- Pivot on which a suspension rocker of a 600 kg warehouse transporter swings in its bracket.
- Datum: the outer face of the bracket's first ear. The aluminium ears run from 0 to 16 and from 84 to 100, with reamed 20 mm holes in line.
- Between them sits the rocker's boss, with two oil-free flanged bushes of 20 bore, one next to each ear. Each is 20 long behind a 1.5 flange, which runs 0.2 clear of the ear.
- Load: 4 kN across the pin, laden, off centre and braking down a ramp.
- Motion: 2° each way, at every floor joint.
- It goes in from the first ear's side, must not wander out either way, and must come out again for service.
- Metal dust; no regular greasing.
- 1,200 a year.

Each bush passes half of the 4 kN to its ear, over 19.7 mm from bush centre to ear centre. That bends the pin with 39 N m, or 50 MPa at 20 mm diameter. Wear matters more than strength: dry bushes want a hard, smooth journal. So the pin is turned from 42CrMo4, hardened, and ground to 19.96, which slides into the 20 mm holes.

A head of 25 by 3 stops it on the first ear. Beyond the second ear a 1.3 wide groove, 19 in diameter, takes a standard 1.2 circlip. The groove starts 100.3 from the head. With the circlip's own 0.1 of play in the groove, that leaves the pin 0.4 of end play over the 100 wide bracket.

Under the head the pin is relieved to 19 over 1.3 mm, so the grinding wheel can run out. The far end has a 1 mm chamfer to find the bushes and the second ear.

CAD program (OpenSCAD, mm):

```openscad
// Rocker pin.

$fn = 96;

LEAD_IN = 0.5;  // chamfer of seats and shaft ends
PLAY = 0.04;  // running and slip fits, off the shaft
CLIP_PLAY = 0.1;  // a circlip in its groove
CLEVIS_W = 100;
PIN_D = 20;
PIN_HEAD_D = 25;
PIN_HEAD_T = 3;
PIN_TIP = 4.7;
CLIP_D = 19;
CLIP_T = 1.2;
PIN_END_PLAY = 0.3;
CLIP_GROOVE = CLIP_T + CLIP_PLAY;
ROCKER_GRIP = CLEVIS_W + PIN_END_PLAY;

grip = ROCKER_GRIP;
head = PIN_HEAD_D;
start = 0;

module pin() {
    r = (PIN_D - PLAY) / 2;
    end = grip + PIN_TIP;

    rotate_extrude()
        polygon([
            [0, -PIN_HEAD_T],
            [head / 2 - LEAD_IN, -PIN_HEAD_T],
            [head / 2, -PIN_HEAD_T + LEAD_IN],
            [head / 2, 0],
            [CLIP_D / 2, 0],
            // between the grinding relief and the circlip's groove
            [CLIP_D / 2, start + CLIP_GROOVE],
            [r, start + CLIP_GROOVE],
            [r, grip],
            [CLIP_D / 2, grip],
            [CLIP_D / 2, grip + CLIP_GROOVE],
            [r, grip + CLIP_GROOVE],
            [r, end - 2 * LEAD_IN],
            [r - 2 * LEAD_IN, end],
            [0, end]
        ]);
}

pin();
```
